An exhaust duct hangs under a mobile fume extractor, and this part is its left side wall, seen facing forward; it also carries half of the duct's 4.5 kg bottom sheet, 22 N. That sheet is 1.21 mm thick, 586 mm long outside along the bottom and 86 mm below the machine's flat underside, with both ends leaning out 13°, and the wall's outer face is flush with the sheet's side edge. Four M5 threads in the underside lie 11 mm outboard of that face, at 260 and 100 mm ahead of the duct's middle and 60 and 220 mm behind it; the machine's side is 29 mm outboard, a 560 × 70 mm foam pad covers the inside, and once the duct is up its inside can't be reached. Indoor use, 300 a year.

Laser-cut 1.21 mm DC01 with four bends does the whole job: a wall, three flanges for the bottom sheet and one for the screws. It is powder coated after spot welding.

The bottom and end flanges turn inward, 16 mm wide, and lie on the inside of the duct sheet. They are set back by that sheet's 1.21 mm, and the end flanges follow its 13° lean, so they meet it flat for welding.

The top flange turns outward instead. Turned inward, it would put the screws inside the closed duct, where no key reaches them. It stands out 20 mm, within the 29 mm available, and its 5.5 mm holes lie 11 mm from the wall, which leaves room for screw heads and a key.

The load is small: 22 N × 11.6 mm = 255 N·mm on a flange 617 mm long, with a section modulus of 617 × 1.21² / 6 = 150 mm³, gives about 2 MPa.

The part in build123d (millimetres):

```python
"""Near pan cheek. Three flanges turn inward to be spot welded to the pan; the top one turns outward for the screws.

x runs forward from the duct's middle, y up from the underside of its bottom sheet (the pan), and z inward from the wall's outer face.
The machine's underside is at y = 86. The screws are first placed in the machine's own axes, whose x runs to the rear."""

from math import cos, radians, tan
from build123d import *

SHEET = 1.21  # 18 gauge
BEND = 2 * SHEET
RELIEF = 2
SEAM = 0.25  # gap at folded corners
NARROW = 16  # width of the spot-welded flanges
CLEAR = {3: 3.4, 4: 4.5, 5: 5.5, 6: 6.6, 8: 9}
BASE_Z = 128
PAN_L, PAN_W, PAN_H = 586, 682, 86
PAN_X, PAN_SLOPE = 20, 13
PAN_FLANGE = 20
PAN_SCREW_X, PAN_SCREW_Y = (-240, -80, 80, 240), 352
FRONT = (-1, 0, 0)
FAR = (0, 1, 0)
DOWN = (0, 0, -1)
SIGNS = (-1, 1)
OVER = Rot(180, 0, 0)


def seat(point, out):
    """A fastener that bears at point, with its head toward out."""
    return Plane(point, z_dir=out).location


def frame(origin, x_dir, z_dir):
    return Plane(origin, x_dir=x_dir, z_dir=z_dir).location


def twice(*places):
    """These places, and the same after half a turn about z."""
    return [*places, *(Rot(0, 0, 180) * p for p in places)]


def within(outer, inner):
    return [a * b for a in outer for b in inner]


PAN_AT = Pos(PAN_X, 0, BASE_Z - PAN_H)
PAN_CHEEK_AT = within([PAN_AT], twice(frame((0, -PAN_W / 2, 0), FRONT, FAR)))
PAN_SCREWS = [seat((x, s * PAN_SCREW_Y, BASE_Z - SHEET), DOWN) for s in SIGNS for x in PAN_SCREW_X]


def profile(corners):
    """Draws an outline in the open sketch; a corner is (x, y) or (x, y, radius)."""
    with BuildSketch(mode=Mode.PRIVATE) as outline:
        Polygon(*(corner[:2] for corner in corners), align=None)
        for x, y, radius in (corner for corner in corners if len(corner) == 3):
            fillet(outline.vertices().sort_by_distance((x, y))[0], radius)
    add(outline.sketch)


def pierce(place, fasteners, d):
    """Holes for these fasteners, in the piece that stands at this place."""
    with Locations(*(place.inverse() * p for p in fasteners)):
        Cylinder(d / 2, NARROW, mode=Mode.SUBTRACT)


def edge(x, y, heading, on=Plane.XY):
    """Where a bend starts on the face of a sheet: the middle of its line, and the way out of the sheet in degrees."""
    return Plane(on.location * Pos(x, y) * Rot(0, 0, heading))


def other_face(start, t=SHEET):
    """The same edge, for a bend the other way."""
    return Plane(start.location * Pos(0, 0, t) * OVER)


def fold(start, width, leg, t=SHEET, angle=90, radius=None, outline=None, relieved=False):
    """A bend toward +z of start, and a flat leg, which may have an outline. Gives the edge at the end of the leg."""
    outer = (radius or t) + t
    if relieved:
        with BuildSketch(start) as notch:
            Rectangle(3 * t, width, align=(Align.MIN, Align.CENTER))
            with Locations(*((t, s * (width + RELIEF) / 2) for s in SIGNS)):
                SlotCenterToCenter(3 * t, RELIEF)
        extrude(notch.sketch, t, mode=Mode.SUBTRACT)
    with BuildSketch(Plane(start.origin, x_dir=start.y_dir, z_dir=start.x_dir)) as section:
        Rectangle(width, t, align=(Align.CENTER, Align.MIN))
    revolve(section.sketch, Axis(start.origin + start.z_dir * outer, -start.y_dir), angle)
    face = Plane(start.location * Pos(0, 0, outer) * Rot(0, -angle, 0) * Pos(0, 0, -outer))
    with BuildSketch(face) as flat:
        profile(outline) if outline else Rectangle(leg, width, align=(Align.MIN, Align.CENTER))
    extrude(flat.sketch, t, dir=face.z_dir)
    return edge(leg, 0, 0, face)


slope, low, high = radians(PAN_SLOPE), SHEET + BEND, PAN_H - BEND
foot, head = (PAN_L / 2 + y * tan(slope) - low / cos(slope) for y in (low, high))
with BuildPart() as part:
    with BuildSketch():
        Polygon((-foot, low), (foot, low), (head, high), (-head, high), align=None)
    extrude(amount=SHEET)
    fold(edge(0, low, -90), 2 * (foot - SEAM), NARROW - BEND)
    for s in SIGNS:
        fold(edge(s * (foot + head) / 2, (low + high) / 2, 90 - s * (90 + PAN_SLOPE)), high - low, NARROW - BEND)
    fold(other_face(edge(0, high, 90)), 2 * (head - SEAM), PAN_FLANGE - SHEET)
    pierce(PAN_CHEEK_AT[0], PAN_SCREWS, CLEAR[5])

result = part.part
```
